The wrist of a palletizing robot hangs from the forearm's tip, is kept level by a rod, and holds the drive that turns the gripper. Origin: middle of the wrist pivot.

- Forearm tip: 110 mm wide, 57 mm radius. A pivot pin passes through it; pin and cap are 50 mm across beside it. The pin's head, 96 mm across, seats on the near cheek 85 mm from the middle, with four M6 on a 74 mm circle.
- Rod pivot: 388 mm forward, 361 mm up, 160 mm to the near side. The rod's fork straddles 64 mm there, on two bearings 40 × 68 × 19 mm with seals. It is 124 mm wide outside and swings back over the wrist. Its pin has a cap 96 mm across at each end, which stands 10 mm out from the fork.
- Drive: vertical axis 250 mm forward; flange face 120 mm down, 156 mm spigot, eight M8 on a 182 mm circle.
- Its motor, 150 mm over the corners, goes in from below and reaches 110 mm above the pivot. Plugs face the forearm.
- Hose holder: one M8, 352 mm forward, 232 mm up and 48 mm to the near side, in a face that looks to the far side.
- Load: 180 kg on the drive's axis, 1.4 kN m of turning torque, 1.5 g sideways in a crash.
- Each kilogram here costs shoulder torque. Wet, dusty; 300 a year.

Three points far apart have to be joined round a motor, with little weight. I make an open frame: a barrel for the drive, two cheeks back to the forearm, and a post and a strut up to the rod's pivot. Sand-cast A356 gives this in one piece; cores form the fork, the windows and the motor's room.

The load pulls with 180 × 9.81 × 0.25 = 440 N m about the pivot. Even if the cheeks carried it alone, their thinnest part would see under 10 MPa. That is the weight alone. The turning torque pushes and pulls the cheeks, 143 mm apart at the pin, with 1.4 / 0.143 = 9.8 kN, 62 mm off their middle where they meet the barrel: about 20 MPa. A crash pushes the load sideways with 180 × 1.5 × 9.81 = 2650 N. With the load's middle about 0.5 m below the pivot, this bends one cheek up and the other down with 9.3 kN, and with the sideways bending they see some 60 MPa. The casting is heat treated to T6 and yields at 165 MPa.

The strut stays on the far side of the rod's fork, whose face begins at 160 − 62 = 98 mm. It ends at 96 mm, so the fork can swing past it. The cap of the fork's pin reaches in to 88 mm, but only 48 mm round the rod's pivot, and the strut stops 56 mm short of that.

The 156 H7 register below lets the 150 mm motor through, so motor and adapter go in as one unit. The frame is open toward the forearm for the plugs. The rod's lug has P7 bearing seats, and the cheeks have 50 H7 bores.

The part in CadQuery (millimetres):

```python
"""Wrist housing, from the middle of the wrist pivot: -x is forward, y up, z toward the near side."""

import math
import cadquery as cq

TOOL = (-250, -250)  # tool face from the wrist pivot
FRONT_CRANK = (530, 137)  # rod's pivot from the wrist pivot: distance, direction
LEVEL_Z = 160  # middle of the rod, toward the near side
STOCK = 3  # left on cast faces that are machined
DRAFT = 0.03  # slope of cast walls, 1.7 degrees
LEAD_IN = 0.8
TIGHT = 0.04
PITCH = {6: 1, 8: 1.25}
TAP_DRILL = {6: 5, 8: 6.8}
CASE_BOLTS = (182, 8, 8)  # pcd, count, m
LUG, WRIST_LUG = 32, 55  # half widths of what a fork straddles
FORK_GAP, FORK_OUT, EYE_R = 3, 30, 55  # a cheek's faces, from the lug's face
STEP_D = 50
TAPER_D = 68
TAPER_SEAT = 28
TAPER_BORE = TAPER_D - TIGHT  # P7
WRIST_FLOOR = -120
WRIST_BORE = 156
SECTIONS, SECTION_POINTS = 24, 20  # steps along each span of a limb, and around each quarter
HERE = cq.Location((0, 0, 0))
UPRIGHT = cq.Location((0, 0, 0), (1, 0, 0), -90)  # z up, seen from a side view
FLIP = cq.Location((0, 0, 0), (1, 0, 0), 180)


def polar(radius, angle):
    return (radius * math.cos(math.radians(angle)), radius * math.sin(math.radians(angle)))


def lift(z):
    return cq.Location((0, 0, z))


def spin(angle):
    return cq.Location((0, 0, 0), (0, 0, 1), angle)


def circle(at, pcd, count, start=0):
    return [at * spin(start + 360 * k / count) * cq.Location((pcd / 2, 0, 0)) for k in range(count)]


def outline(corners):
    """A closed wire through corners (x, y) or (x, y, radius)."""
    points, ends, edges = [cq.Vector(c[0], c[1], 0) for c in corners], [], []
    for k, (corner, p) in enumerate(zip(corners, points)):
        a, b = (points[k - 1] - p).normalized(), (points[(k + 1) % len(points)] - p).normalized()
        r, half = corner[2] if len(corner) > 2 else 0, a.getAngle(b) / 2
        if r:
            run = r / math.tan(half)
            ends.append((p + a * run, p + (a + b).normalized() * (r / math.sin(half) - r), p + b * run))
        else:
            ends.append((p,))
    for k, end in enumerate(ends):
        edges.append(cq.Edge.makeLine(ends[k - 1][-1], end[0]))
        if len(end) > 1:
            edges.append(cq.Edge.makeThreePointArc(*end))
    return cq.Wire.assembleEdges(edges)


def turned(profile, at=HERE):
    """The half section (r, z[, radius]) revolved about z."""
    face = cq.Face.makeFromWires(outline(profile).moved(cq.Location(cq.Plane.XZ())))
    return cq.Solid.revolve(face, 360.0, cq.Vector(0, 0, 0), cq.Vector(0, 0, 1)).moved(at)


def boss(at, r, z0, z1, edge=3):
    """A cast boss of radius r at its end z1, with draft back to z0."""
    return turned([(0, z0), (r + DRAFT * abs(z1 - z0), z0), (r, z1, edge), (0, z1)], at)


def barrel(at, r, z0, parting, z1, edge=5):
    """A cast eye of radius r on the parting, with draft both ways."""
    return turned([(0, z0), (r - DRAFT * (parting - z0), z0, edge), (r, parting), (r - DRAFT * (z1 - parting), z1, edge), (0, z1)], at)


def inset(corners, by):
    """The corners of the outline that lies so far inside."""
    points, out = [cq.Vector(c[0], c[1], 0) for c in corners], []
    hand = math.copysign(1, sum(points[k - 1].cross(p).z for k, p in enumerate(points)))
    for k, (corner, p) in enumerate(zip(corners, points)):
        a, b = (p - points[k - 1]).normalized(), (points[(k + 1) % len(points)] - p).normalized()
        q = p + cq.Vector(0, 0, hand).cross(a + b) * (by / (1 + a.dot(b)))
        out.append((q.x, q.y, corner[2] - by * math.copysign(1, hand * a.cross(b).z) if corner[2:] and corner[2] else 0))
    return out


def slab(corners, z0, z1):
    face = cq.Face.makeFromWires(outline(corners).moved(lift(z0)))
    return cq.Solid.extrudeLinear(face, cq.Vector(0, 0, z1 - z0))


def drafted(corners, z0, z1, slope=DRAFT):
    """The outline at z0, extruded to z1 with draft."""
    top = inset(corners, slope * abs(z1 - z0))
    return cq.Solid.makeLoft([outline(corners).moved(lift(z0)), outline(top).moved(lift(z1))], True)


def conic(a, b, c, weight):
    """A conic arc from a to c, with its tangents meeting in b."""
    steps, points = [k / SECTION_POINTS for k in range(SECTION_POINTS + 1)], []
    for v in steps:
        p, q, r = (1 - v) ** 2, 2 * weight * v * (1 - v), v ** 2
        points.append((a * p + b * q + c * r) * (1 / (p + q + r)))
    return cq.Edge.makeSpline(points, tangents=[(b - a) * (2 * weight), (c - b) * (2 * weight)], parameters=steps, scale=False)


def limb(rows, at=HERE):
    """A smooth solid lofted along X through rows (x, y0, y1, z0, z1, n). A section is four conic quarters,
    widest at mid and with draft both ways; n: 2 an ellipse, 7 nearly square."""
    rows = [(*r, (r[3] + r[4]) / 2) for r in rows]
    rates = [[(v - u) / (b[0] - a[0]) for u, v in zip(a, b)] for a, b in zip(rows, rows[1:])]
    slopes = [rates[0], *([2 * p * q / (p + q) if p * q > 0 else 0 for p, q in zip(a, b)] for a, b in zip(rates, rates[1:])), rates[-1]]
    quarters = ((1, 4, 1), (2, 4, -1), (2, 3, 1), (1, 3, -1))  # side, end, and the way around

    def poles(row, side, end, way):
        x, middle, mid = row[0], (row[1] + row[2]) / 2, row[6]
        drawn = row[side] + math.copysign(DRAFT * (row[end] - mid), middle - row[side])
        return (cq.Vector(x, row[side], mid), cq.Vector(x, drawn, row[end]), cq.Vector(x, middle, row[end]))[::way]

    def weight(row):
        full = 2 ** (-1 / row[5])
        return (full - 0.5) / (1 - full)

    def section(span, t):
        """The closed section at t, from 0 to 1 along the span."""
        shares = ((1 - t) ** 3, 3 * t * (1 - t) ** 2, 3 * t ** 2 * (1 - t), t ** 3)
        weights = [share * weight(row) for share, row in zip(shares, span)]
        total, edges = sum(weights), []
        for quarter in quarters:
            start, corner, end = cq.Vector(0, 0, 0), cq.Vector(0, 0, 0), cq.Vector(0, 0, 0)
            for share, w, row in zip(shares, weights, span):
                a, b, c = poles(row, *quarter)
                start, corner, end = start + a * share, corner + b * (w / total), end + c * share
            edges.append(conic(start, corner, end, total))
        return cq.Wire.assembleEdges(edges)

    spans = []
    for a, b, p, q in zip(rows, rows[1:], slopes, slopes[1:]):
        third = (b[0] - a[0]) / 3
        spans.append((a, [u + third * s for u, s in zip(a, p)], [u - third * s for u, s in zip(b, q)], b))
    faces = [cq.Face.makeFromWires(section(spans[0], 0)), cq.Face.makeFromWires(section(spans[-1], 1))]
    for span in spans:
        piece = cq.Solid.makeLoft([section(span, k / SECTIONS) for k in range(SECTIONS + 1)])
        faces += [f.copy() for f in piece.Faces() if f.geomType() != "PLANE"]
    return cq.Solid.makeSolid(cq.Shell.makeShell(faces)).moved(at)


def tapped(spots, m, depth):
    r, deep = TAP_DRILL[m] / 2, depth + math.ceil(2 * PITCH[m])
    return [turned([(0, 0), (m / 2, 0), (m / 2, -depth), (r, -depth), (r, -deep), (0, -deep - 0.6 * r)], s) for s in spots]


def seat(at, d, high):
    return cq.Solid.makeCylinder(d / 2, high).moved(at)


def bore(at, d, high):
    """A bored seat with a lead-in at its mouth."""
    r = d / 2
    return turned([(0, 0), (r, 0), (r, high - LEAD_IN), (r + LEAD_IN, high), (0, high)], at)


def lug_seats(at):
    """Both faces of a lug, and its seats for two taper roller bearings and their seals."""
    faces = [at * turn * lift(LUG) for turn in (HERE, FLIP)]
    return [*(seat(f, 104, STOCK + 1) for f in faces), seat(at * lift(-6), 61, LUG + 6),
            *(bore(f * lift(-TAPER_SEAT), TAPER_BORE, TAPER_SEAT) for f in faces)]


def fork_seats(at, lug=LUG):
    faces = [at * turn * lift(lug + FORK_OUT) for turn in (HERE, FLIP)]
    return [*(seat(f, 2 * EYE_R + 6, STOCK + 4) for f in faces),
            *(bore(f * lift(-FORK_OUT), STEP_D, FORK_OUT) for f in faces)]


def pin_screws(at):
    return circle(at, 74, 4, 45)


def cored_hole(at, d, reach=120):
    return cq.Solid.makeCylinder(d / 2, 2 * reach, cq.Vector(0, 0, -reach)).moved(at)


FRONT_TIP = polar(*FRONT_CRANK)
FLANGE_AXIS = cq.Location((TOOL[0], 0, 0)) * UPRIGHT
WRIST_HORN = cq.Location((*FRONT_TIP, LEVEL_Z))
WRIST_UNDER = FLANGE_AXIS * lift(WRIST_FLOOR) * FLIP
POST_ROWS = [(-100, 150, 352, -101, 101, 2), (-40, 152, 355, -100, 108, 2.1), (45, 180, 360, -76, 124, 2.4), (140, 250, 398, -6, 150, 2.8),
             (220, 285, 403, 52, 172, 3), (256, 299, 408, 72, 181, 3.2), (288, 312, 412, 127, 188, 3.5), (350, 345, 428, 134, 186, 4)]
WRIST_WINDOW = [(-234, -74, 12), (-100, -74, 10), (-100, 241, 10), (-297, 241, 12), (-270, 140, 200), (-238, 30, 200)]
POST_ROOM = [(70, 284, 352, 0, 104, 2.4), (140, 292, 383, 14, 132, 2.8), (220, 310, 389, 84, 158, 3), (280, 324, 396, 136, 172, 3)]
STRUT_ROWS = [(0, -46, 46, 59, 83, 4), (95, -62, 34, 60, 88, 4), (210, -68, 6, 60, 92, 3.5), (320, -62, 12, 60, 95, 3.5), (385, -53, 64, 62, 96, 3.5),
              (428, -42, 66, 66, 95, 3.5), (458, -22, 60, 70, 94, 3), (474, 14, 46, 78, 92, 2.5)]
CHEEK_ROWS = [(-242, -114, -42, 50, 98, 3.5), (-150, -106, -24, 52, 92, 4), (-85, -68, 14, 59, 86, 4), (0, -48, 48, 60, 82, 4)]
WRIST_HOLDER = cq.Location((-352, 232, 48)) * spin(172) * FLIP
WRIST_SEATS = [*lug_seats(WRIST_HORN), *fork_seats(HERE, WRIST_LUG),
               seat(WRIST_UNDER, 220, STOCK + 1),  # face for the drive
               bore(WRIST_UNDER * lift(-40), WRIST_BORE, 40),  # register of the adapter H7
               seat(WRIST_HOLDER, 38, STOCK + 1)]
PCD, COUNT, M = CASE_BOLTS
WRIST_HOLES = [*tapped(circle(WRIST_UNDER, PCD, COUNT, 180 / COUNT), M, 20), *tapped([WRIST_HOLDER], 8, 18),
               *tapped(pin_screws(lift(WRIST_LUG + FORK_OUT)), 6, 14)]

# the casting
wrist = cq.Workplane(obj=limb(POST_ROWS, spin(90)))
for z in (-130, 220):
    wrist = wrist.cut(drafted(WRIST_WINDOW, 0, z, slope=-0.02))
wrist = (
    wrist
    .cut(slab([(-35, -130), (25, -30, 30), (260, -30), (260, -130)], -420, -230).moved(cq.Location(cq.Plane.YZ())))  # open on the far side
    .union(turned([(0, WRIST_FLOOR - STOCK), (72, WRIST_FLOOR - STOCK), (106, WRIST_FLOOR - STOCK + 1.2), (107, -80, 8), (0, -80)], FLANGE_AXIS))
    .union(limb(STRUT_ROWS, spin(FRONT_CRANK[1])))
    .union(limb(CHEEK_ROWS))
    .union(limb([(x, y0, y1, -z1, -z0, n) for x, y0, y1, z0, z1, n in CHEEK_ROWS]))
)
for turn in (HERE, FLIP):
    wrist = wrist.union(boss(turn, EYE_R + 2, WRIST_LUG + FORK_GAP, WRIST_LUG + FORK_OUT + STOCK, 5))
wrist = (
    wrist
    .union(barrel(WRIST_HORN, EYE_R, -LUG + 2, 0, LUG - 2))
    .union(barrel(WRIST_HORN, 47, -LUG - STOCK, 0, LUG + STOCK, 2))
    .union(boss(WRIST_HOLDER, 17, -40, STOCK, 2))
    # the room for the motor, and the hollow of the post over it
    .cut(turned([(0, -150), (75, -150), (75, -84), (84, -78), (84, 150, 40), (0, 190)], FLANGE_AXIS))
    .cut(limb(POST_ROOM, spin(90)))
    .cut(cored_hole(WRIST_HORN, 54))
    .cut(cored_hole(HERE, STEP_D - 2 * STOCK))
)

# seats, counterbores and holes
for room in WRIST_SEATS:
    wrist = wrist.cut(room, clean=False)
wrist = wrist.cut(cq.Workplane().newObject(WRIST_HOLES), clean=False)

result = wrist
```
